You're designing the open half of a gear case that is also the swing arm of a robot's drive wheel. One design must serve the left and right wheels: 120,000 a year.

Origin: motor axis at the motor's front face; x toward the wheel, +z into the gears. The motor is 24.4 across and 31 long, with a 6.4 mm front boss and M2.5 threads at y ±8.5. Gear axes lie at x 17.4, 34.8 and 52.2. The gears are up to 28.4 across, between z 2.4 and 15.3; the first starts at z 6.9. The first two turn on steel pins, 2 × 16 mm, from z 0.8. A cover closes the case at z 15.7.

The 5 mm wheel axle runs in an 8 × 5 mm bush at x 52.2. The 70 mm wheel turns below z -1, and its hub's boss ends at z -3. The arm pivots about the motor axis in a 28.8 mm ring at z -22.8 to -20.4. Wheel torque peaks at 0.5 N m. Room: y ±18.

Gear centres must hold while the case also carries the wheel, so I use PA6 with 30% glass, moulded as a tub with 2 mm walls and a 2.2 mm floor.

The pivot goes round the motor. A sleeve, 29 mm at the root and 22.6 long, encloses most of it; draft brings its end to about 28.5, which turns freely in the 28.8 ring. It clears the tyre by 52.2 - 35 - 14.5 = 2.7 mm.

At 0.5 N m the last gear, 13.8 mm in pitch radius, puts 36 N on the second pin, and the gear before it adds 9 N. Even if the floor's seat, 1.4 deep and 2 wide, took all 45 N, that is 16 MPa. The seats are blind, so the cover traps the pins.

The wheel's bush needs 5 mm, more than the floor gives. A boss reaches out to z -2.8, just short of the hub. The tub is 34 mm wide and symmetrical about the line of gears, which lets one mould serve both sides. Three bosses take the cover's screws, and steps in the rim locate it.

The part in OpenSCAD (millimetres):

```openscad
// Arm case.

$fn = 144;
eps = 0.01;

DRAFT = 0.6;
WALL = 2.2;
SMALL_BOSS_D = 4.6;
SMALL_PILOT = 1.75;
MODULE = 0.6;
PINION_Z = 12;
GEAR_Z = 46;
STAGE = MODULE * (PINION_Z + GEAR_Z) / 2;
ARM_L = 3 * STAGE;
GEAR_LOW = 2.4;
GEAR_STEP = 4.5;
PIN_D = 2;
PIN_LOW = 0.8;
GEAR_PIN = 16;
CASE_H = 15.7;
CASE_HALF = 17;
CASE_WALL = 2;
MOTOR_SCREWS = [[0, 8.5], [0, -8.5]];
MOTOR_BOSS = 6.4;
ARM_SCREWS = [[-11.5, 0], [ARM_L + 13.4, 13.4], [ARM_L + 13.4, -13.4]];
PAD_DROP = 1.2;
SLEEVE_D = 29;
SLEEVE_L = 22.6;
GEAR_PINS = [[STAGE, 0], [2 * STAGE, 0]];

function unit(v) = v / norm(v);

// The arc that rounds corner b, on the way from a to c.
function corner_arc(a, b, c) =
    let (
        p = [b[0], b[1]],
        u = unit([a[0], a[1]] - p),
        v = unit([c[0], c[1]] - p),
        half = acos(u * v) / 2,
        centre = p + unit(u + v) * b[2] / sin(half),
        turn = (180 - 2 * half) * sign(cross(v, u)),
        middle = atan2(-(u + v)[1], -(u + v)[0]),
        n = ceil($fn * abs(turn) / 360)
    )
    [for (i = [0:n])
        let (t = middle + turn * (i / n - 0.5))
        centre + b[2] * [cos(t), sin(t)]];

// A closed outline; each corner [x, y, r] is rounded.
module poly(corners) {
    n = len(corners);
    polygon([for (i = [0:n - 1])
        each corner_arc(corners[(i + n - 1) % n], corners[i], corners[(i + 1) % n])]);
}

module rect(x0, x1, y0, y1, r) {
    offset(r = r) offset(delta = -r)
        translate([min(x0, x1), min(y0, y1)])
            square([abs(x1 - x0), abs(y1 - y0)]);
}

// A disc at start, extruded to end and narrowing by the draft.
module peg(d, start, end, draft = DRAFT) {
    h = abs(end - start);
    r = d / 2;
    tip = r - h * tan(draft);
    translate([0, 0, min(start, end)])
        cylinder(h = h, r1 = start < end ? r : tip, r2 = start < end ? tip : r);
}

module holes(points, d, start, end) {
    for (p = points) translate(p) peg(d, start, end, 0);
}

module arm_outline(inset) {
    nose = -15.1 + inset;
    tail = ARM_L + CASE_HALF - inset;
    half = CASE_HALF - inset;
    corners = [
        [nose, 12.3 - 0.8 * inset, 14 - inset],
        [8, half, 20 - inset],
        [tail, half, 3.6 - inset]
    ];
    poly(concat(corners, [for (i = [2:-1:0]) [corners[i][0], -corners[i][1], corners[i][2]]]));
}

// The arm outline at top, narrowing by the draft down to bottom.
module arm_block(inset, top, bottom) {
    hull() {
        translate([0, 0, top - eps])
            linear_extrude(eps) arm_outline(inset);
        translate([0, 0, bottom])
            linear_extrude(eps)
                offset(delta = -(top - bottom) * tan(DRAFT)) arm_outline(inset);
    }
}

// Where the cover steps down into the case to sink its screws; the steps also locate it.
module screw_pads(grow) {
    r = 3.4 + grow;
    for (p = ARM_SCREWS) {
        x = p[0];
        y = p[1];
        s = sign(y);
        if (s != 0)
            rect(x - r, x + 9, y - s * r, y + s * 9, 3);
        else
            rect(x - 9, x + r, -r, r, 3);
    }
}

module gear_tub() {
    difference() {
        arm_block(0, CASE_H, 0);
        arm_block(CASE_WALL, CASE_H + eps, WALL);
        translate([0, 0, CASE_H - PAD_DROP])
            linear_extrude(PAD_DROP + eps) screw_pads(0.05);
    }
}

// Blind seats, which shut the pins in between case and cover.
module pin_seats(points, length) {
    holes(points, PIN_D + 0.03, PIN_LOW, PIN_LOW + length + 0.05);
}

module motor_seat(start, end) {
    holes([[0, 0]], MOTOR_BOSS + 0.1, start - eps, end + eps);
    holes(MOTOR_SCREWS, 2.8, start - eps, end + eps);
}

difference() {
    union() {
        gear_tub();
        peg(SLEEVE_D, 0, -SLEEVE_L);
        translate([ARM_L, 0]) peg(12, 0, -2.8);

        // Screw bosses
        for (p = ARM_SCREWS)
            translate(p) peg(SMALL_BOSS_D, CASE_H - PAD_DROP, WALL, -DRAFT);

        translate(GEAR_PINS[0]) peg(5, WALL, GEAR_LOW + GEAR_STEP - 0.2);
    }
    peg(25.2, -SLEEVE_L - eps, 0);
    holes([[ARM_L, 0]], 7.96, -2.8 - eps, WALL + eps);
    holes(ARM_SCREWS, SMALL_PILOT, 7, CASE_H - PAD_DROP + eps);
    for (i = [1, 2])
        translate(ARM_SCREWS[i]) peg(2.2, -eps, 5.2);
    pin_seats(GEAR_PINS, GEAR_PIN);
    motor_seat(0, WALL);
}
```
